This lid closes a hoist's grease-filled gear case, 60 a year, and holds the far bearings of four shafts. From the output axis, in mm, they stand at (0, 0), (−81.75, 29.76), (−117.52, −27.49) and (−161.09, 9.07), with bearings 52 × 15, 47 × 14, 35 × 11 and 35 × 11; the first and last shafts leave through 22 and 26 mm seals to a cam switch (M5 at (0, ±42)) and a brake (three M5 on a 90 circle), both seated 25 from the joint, beside a terminal strip (M4 at (−112, −62), (−28, −62)) and under a cover (M5 at u −160 and 23, v −86 and 96). The case spans u −230 to 93, v −95 to 105, with M8 threads at u −212 and 75, v −77 and 87, and 8 mm pins 10 proud at (54, 94) and (−191, −84), true to ±0.09; overload pushes the whole lid sideways with 4.7 kN.

The gears mesh properly only if all four bearing seats line up with the case, so I mill the seats and both pin features in one set-up, from 6061 plate.

Two round holes would jam, since the pins' distance varies by 0.09 mm. The pin near the output shaft gets a reamed hole. The far one gets a slot 11 mm long and 8.05 mm wide that points at the first, so it only stops the lid turning.

Four M8 screws at about 12 kN each hold 4 × 12 × 0.15 = 7.2 kN by friction, more than the 4.7 kN, so the pins needn't carry load.

Each seat is 0.2 mm deeper than its bearing, so no pair is pinched. The two middle seats are blind, which keeps the grease in. Two M6 threads near the corners let screws push the lid off its sealant.

The part in CadQuery (millimetres):

```python
"""Case lid. x and y are u and v from the output axis; the joint face lies at z = -132 and looks toward +z, the outer face at z = -157."""

import math
import cadquery as cq

PITCH = {4: 0.7, 5: 0.8}
CLEAR = {8: 9}
LEAD_IN = 0.5
SEAT_PLAY = 0.015
END_FLOAT = 0.2  # behind an outer ring, so that no pair of bearings is pinched
# rings: bore, outside, wide
B6202 = (15, 35, 11)
B6204 = (20, 47, 14)
B6205 = (25, 52, 15)
SEAL_12 = (12, 22, 7)
SEAL_15 = (15, 26, 7)
STRIP_SCREW = 42
# stages: module, pinion, wheel, angle
STAGES = [(1.25, 17, 74, 140), (1.5, 17, 73, 238), (2, 17, 70, 160)]
CASE_U = (-230, 93)
CASE_V = (-95, 105)
CASE_R = 28
CASE_LID_Z = (-157, -132)
BRAKE_PCD = 90
BRAKE_TURN = 20
CASE_SCREWS = [(u, v) for u in (CASE_U[0] + 18, CASE_U[1] - 18) for v in (CASE_V[0] + 18, CASE_V[1] - 18)]
CASE_DOWELS = [(CASE_U[0] + 39, CASE_V[0] + 11), (CASE_U[1] - 39, CASE_V[1] - 11)]
LID_SLOT_LONG = 11
LID_SLOT_WIDE = 8.05
LID_DOWEL_DEEP = 12
JACK_HOLES = [(CASE_U[0] + 11, CASE_V[0] + 39), (CASE_U[1] - 11, CASE_V[1] - 39)]  # two M6 screws here push the lid off its sealant
CASE_SCREW_SINK = 9
COVER_SCREWS = [(u, v) for u in (-160, 23) for v in (CASE_V[0] + 9, CASE_V[1] - 9)]
LIMIT_SCREW = 42
HOIST_STRIP_AT = (-70, -62)


def both(half):
    return (-half, half)


def polar(radius, angle, centre=(0, 0)):
    return (centre[0] + radius * math.cos(math.radians(angle)), centre[1] + radius * math.sin(math.radians(angle)))


def bolt_circle(diameter, count, start=0, centre=(0, 0)):
    return [polar(diameter / 2, start + 360 * k / count, centre) for k in range(count)]


def turned(section):
    """A cutter turned about z from points of radius and height."""
    return cq.Workplane("XZ").polyline(section).close().revolve(360, (0, 0), (0, 1))


def seat_cutter(d, depth):
    """Flat-bottomed seat with a lead-in."""
    r = d / 2
    return turned([(0, 0), (r + LEAD_IN, 0), (r, LEAD_IN), (r, depth), (0, depth)])


def tap_cutter(d, depth):
    """Blind tapped hole with the drill's run-out and point under it."""
    core, floor = round(d - PITCH[d], 1) / 2, depth + 3 * PITCH[d]
    return turned([(0, 0), (d / 2, 0), (d / 2, depth), (core, depth), (core, floor), (0, floor + 0.6 * core)])


def gear_train():
    """Centre of the input, second, third and output shaft."""
    centres = [(0, 0)]
    for module, pinion, wheel, angle in STAGES[::-1]:
        centres.append(polar(module * (pinion + wheel) / 2, angle, centres[-1]))
    return centres[::-1]


CENTRES = gear_train()
LID_BEARINGS = (B6202, B6202, B6204, B6205)
CASE_LID_T = CASE_LID_Z[1] - CASE_LID_Z[0]
RELIEF = (7, 1.5)
BRAKE_SCREWS = bolt_circle(BRAKE_PCD, 3, BRAKE_TURN, CENTRES[0])
LIMIT_SCREWS = [(0, v) for v in both(LIMIT_SCREW)]
HOIST_STRIP_SCREWS = [(HOIST_STRIP_AT[0] + u, HOIST_STRIP_AT[1]) for u in both(STRIP_SCREW)]

outer_face = cq.Workplane("XY", origin=(0, 0, CASE_LID_Z[0]))
joint_face = cq.Workplane("XY", origin=(0, 0, CASE_LID_Z[1]))

lid = (
    outer_face.center(sum(CASE_U) / 2, sum(CASE_V) / 2)
    .rect(CASE_U[1] - CASE_U[0], CASE_V[1] - CASE_V[0])
    .extrude(CASE_LID_T)
    .edges("|Z")
    .fillet(CASE_R)
)

# bearing seats in the joint face
for i, (at, (_, outside, wide)) in enumerate(zip(CENTRES, LID_BEARINGS)):
    d, depth = outside + SEAT_PLAY, wide + END_FLOAT
    cutter = seat_cutter(d, depth).rotate((0, 0, 0), (1, 0, 0), 180)
    lid = lid.cut(cutter.translate((*at, CASE_LID_Z[1])))
    if i > 0:
        lid = lid.copyWorkplane(joint_face).pushPoints([at]).circle((d - RELIEF[0]) / 2).cutBlind(-(depth + RELIEF[1]))

# seal seats in the outer face
for at, seal, bearing in ((CENTRES[0], SEAL_15, B6202), ((0, 0), SEAL_12, B6205)):
    lid = lid.cut(seat_cutter(seal[1], CASE_LID_T - bearing[2]).translate((*at, CASE_LID_Z[0])))

# dowel slot, in line with the dowel hole
(slot_u, slot_v), (dowel_u, dowel_v) = CASE_DOWELS
slot_plane = cq.Plane(
    origin=(slot_u, slot_v, CASE_LID_Z[1]),
    xDir=(dowel_u - slot_u, dowel_v - slot_v, 0),
    normal=(0, 0, -1),
)
lid = lid.cut(cq.Workplane(slot_plane).slot2D(LID_SLOT_LONG, LID_SLOT_WIDE).extrude(LID_DOWEL_DEEP))
slot_mouth = cq.selectors.BoxSelector(
    (slot_u - 7, slot_v - 7, CASE_LID_Z[1] - 0.1),
    (slot_u + 7, slot_v + 7, CASE_LID_Z[1] + 0.1),
    boundingbox=True,
)
lid = lid.edges(slot_mouth).chamfer(LEAD_IN)

# reamed dowel hole
dowel_hole = turned([
    (0, 0), (4.5, 0), (4, -0.5), (4, -LID_DOWEL_DEEP), (3.95, -LID_DOWEL_DEEP),
    (3.95, -LID_DOWEL_DEEP - 1.5), (0, -LID_DOWEL_DEEP - 1.5 - 0.6 * 3.95),
])
lid = lid.cut(dowel_hole.translate((dowel_u, dowel_v, CASE_LID_Z[1])))

# case screws and jack holes
lid = lid.copyWorkplane(outer_face).pushPoints(CASE_SCREWS).circle(15 / 2).cutBlind(CASE_SCREW_SINK)
lid = lid.copyWorkplane(outer_face).pushPoints(CASE_SCREWS).circle(CLEAR[8] / 2).cutBlind(CASE_LID_T)
lid = lid.copyWorkplane(outer_face).pushPoints(JACK_HOLES).circle(6 / 2).cutBlind(CASE_LID_T)

# blind tapped holes in the outer face
for d, depth, places in ((5, 13, BRAKE_SCREWS + LIMIT_SCREWS + COVER_SCREWS), (4, 10, HOIST_STRIP_SCREWS)):
    cutter = tap_cutter(d, depth)
    for u, v in places:
        lid = lid.cut(cutter.translate((u, v, CASE_LID_Z[0])))

result = lid
```
